Both ends of the robot's inner arm are open, because the casting's core comes out there. We need something to shut them, the same at either end: 1,000 a year for 500 robots.

The end face is 100 wide and 45 high with corners of 2. Measured from its centre, the opening is 78 x 29, and four M3 threads, 7.5 deep, stand at ±45 across and ±18 in height. The arm swings past fixtures and sleeves, so the end must be smooth: no heads or edges that stand out. Up to 3 mm of extra length is free at each end; with 4 mm, the corners at the elbow would touch the outer arm's stop lug as they swing past. No load, indoor air, IP30.

Smooth means countersunk screws, and these decide the thickness. The head of an M3 screw is 6.7 across and its cone goes 1.66 deep. In 1.5 mm sheet it would break through and widen the hole; 2 mm leaves a rim of 0.34 under it.

So the plate is 2 mm DC01, 100 x 45 with corners of 2, flush with the arm's sides. The screws sit only 4.5 from the upper and lower edges, which leaves about 1.1 mm of metal beside each head. That is enough for a cover without load, but the countersinks have to be drilled in a jig. The blank is cut by laser and painted with the arm's colour. It is symmetrical, so it fits either end and either way up.

CAD program (build123d, mm):

```python
"""Arm end plate."""

from build123d import *

ARM_UNDER, ARM_TOP = 173, 218
PLATE_T = 2
CLEAR = {2.5: 2.9, 3: 3.4, 4: 4.5, 5: 5.5, 6: 6.6, 8: 9}
SUNK_HEAD = 2.24
ARM_W = 100
ARM_R = 2
END_SCREWS = [(y, z) for y in (-45, 45) for z in (-18, 18)]


def top(z):
    """A face that looks up."""
    return Plane.XY.offset(z)


def spots(face, points):
    flip = -1 if face.z_dir.Z < -0.5 or face.z_dir.X < -0.5 or face.z_dir.Y > 0.5 else 1
    return [face.location * Location((u, flip * v)) for u, v in points]


def half_section(points):
    with BuildSketch(Plane.XZ) as section:
        Polygon(*points, align=None)
    return section.sketch


def turn(points, mode=Mode.ADD):
    """Revolves the half section (r, z) about z."""
    revolve(half_section(points), Axis.Z, mode=mode)


def sink(face, points, profile):
    """Cuts a hole with the half section (r, depth) at each point of the face."""
    with BuildPart() as drill:
        turn([(0, 0), *((r, -depth) for r, depth in profile), *([(0, -profile[-1][1])] if profile[-1][0] else [])])
    with Locations(*spots(face, points)):
        add(drill.part, mode=Mode.SUBTRACT)


def countersunk(face, points, size, depth):
    head, r = SUNK_HEAD * size / 2, CLEAR[size] / 2
    sink(face, points, [(head, 0), (r, head - r), (r, depth)])


def raise_up(sketch, z0, z1, taper=0, mode=Mode.ADD):
    """Extrudes the plan from z0 to z1; with a taper it narrows on the way."""
    extrude(Pos(0, 0, z0) * sketch, amount=z1 - z0, taper=taper, mode=mode)


def oblong(x0, x1, w, r=0, y=0):
    with BuildSketch() as plan:
        with Locations(((x0 + x1) / 2, y)):
            RectangleRounded(x1 - x0, w, r) if r else Rectangle(x1 - x0, w)
    return plan.sketch


with BuildPart() as plate:
    raise_up(oblong(-ARM_W / 2, ARM_W / 2, ARM_TOP - ARM_UNDER, ARM_R), 0, PLATE_T)
    countersunk(top(PLATE_T), END_SCREWS, 3, PLATE_T)

result = plate.part
```
